Please lay out the blank for a rating-data label, print to follow. It goes on the top block of a transformer housing, a face 27 mm wide and 26 mm deep with edges rounded by up to 0.8 mm. The joint between the two housing halves crosses the middle of this face, and the face falls away by 1 degree on either side of it.

In the centre stands a round land, 7 mm across and 0.5 mm high. A cover is screwed down on that land, so the label must stay off it and below its top. The face is polycarbonate, indoors, near a bar at 80 °C. The label is applied by hand, 100,000 a year.

Self-adhesive polyester film, 0.1 thick, lies well below the 0.5 land, so the cover still bears on plastic and not on the label. It is flexible enough to follow the 1 degree fall on both sides of the joint.

The blank is 24 x 22, which keeps it on the flat of the face and off the rounded edges, where film would lift. Its corners are rounded to 1 for the same reason.

A 7.6 hole clears the land by 0.3 all round, and the land then serves to centre the label when it is applied by hand. At least 7.2 of film remains beside the hole, plenty for a steel-rule die. As the label bridges the joint, opening the housing tears or lifts it.

The model, in CadQuery:

```python
"""Data label."""

import cadquery as cq

COVER_SEAT_D = 7
LABEL_T, LABEL_R, LABEL_PLAY = 0.1, 1, 0.3
DATA_LABEL_W, DATA_LABEL_D = 24, 22
width = DATA_LABEL_W
height = DATA_LABEL_D
hole = COVER_SEAT_D + 2 * LABEL_PLAY

result = (
    cq.Workplane("XY")
    .box(width, height, LABEL_T, centered=(True, True, False))
    .edges("|Z")
    .fillet(LABEL_R)
    .faces(">Z")
    .workplane()
    .hole(hole)
)
```
